A video transmitter has to hang under a drone's stack of circuit boards, and its holes do not match theirs. Design the piece between them.

The datum is the centre of the board pattern: four M3 screws on a 30.5 mm square, their 5.7 mm heads bearing on your underside. Spacers of 6 mm outside diameter stand on top. The transmitter is 29 x 29 x 13 mm, with M2 holes on a 20 mm square. Its centre must lie 3 mm behind the datum, and its cable comes up through the middle. Nothing may stand above your top face, since a board lies close over it. The stack passes a window 45 mm long. Covers leave 38 mm across at your front edge, and 41.5 mm at the transmitter's middle.

The only load is the transmitter itself. We build 150 a year.

Set square, the transmitter would reach 14.5 mm from its centre, while the screw heads begin at 12.4 mm, so they would collide. Turned by 45 degrees, it clears the nearest heads by about 2 mm. The M2 holes therefore lie straight ahead, behind and to both sides, 14.1 mm from the transmitter's centre.

With so little load a flat plate is enough: phenolic laminate, 2 mm thick, routed. The M2 holes are countersunk from above, to keep the top face clear for the board. An M2 head needs up to 4.4 mm to lie flush, and in a 4 mm countersink it could stand (4.4 - 4) / 2 = 0.2 mm proud. The countersinks are therefore 4.6 mm wide, which puts even the largest head (4.6 - 4.4) / 2 = 0.1 mm below the face.

A 14 mm round window lets the cable up. The outline is 36.3 across and 38.7 along. It extends further behind than in front, to leave sheet around the rearmost M2 hole, and it passes the 45 mm window easily.

The part in CadQuery (millimetres):

```python
"""Video adapter."""

import math
import cadquery as cq

M3_CLEAR = 3.2
M2_CLEAR = 2.2


def four(x, y):
    """A place and its mirror images: right rear, left rear, left front, right front."""
    return [(x, y), (-x, y), (-x, -y), (x, -y)]


STACK = 30.5  # flight controller pattern, 30.5 x 30.5, M3
STACK_SCREWS = four(STACK / 2, STACK / 2)
ADAPTER_T, ADAPTER_R, ADAPTER_REAR, ADAPTER_WINDOW = 2, 2.9, 20.5, 14
VIDEO_PATTERN, VIDEO_Y, VIDEO_CSK = 20, 3, 4.6  # 20 x 20, M2 countersunk (ISO 7046), heads just below the face; the unit hangs under the adapter, turned by 45 degrees to clear the screws

half = STACK / 2 + ADAPTER_R
adapter = (
    cq.Workplane("XY")
    .center(0, (ADAPTER_REAR - half) / 2)
    .rect(2 * half, ADAPTER_REAR + half)
    .extrude(ADAPTER_T)
    .edges("|Z")
    .fillet(ADAPTER_R)
    .faces(">Z")
    .workplane(origin=(0, 0, ADAPTER_T))
    .pushPoints(STACK_SCREWS)
    .hole(M3_CLEAR)
    .faces(">Z")
    .workplane(origin=(0, VIDEO_Y, ADAPTER_T))
    .hole(ADAPTER_WINDOW)
    .faces(">Z")
    .workplane(origin=(0, VIDEO_Y, ADAPTER_T))
    .polarArray(VIDEO_PATTERN / math.sqrt(2), 0, 360, 4)
    .cskHole(M2_CLEAR, VIDEO_CSK, 90)
)

result = adapter
```
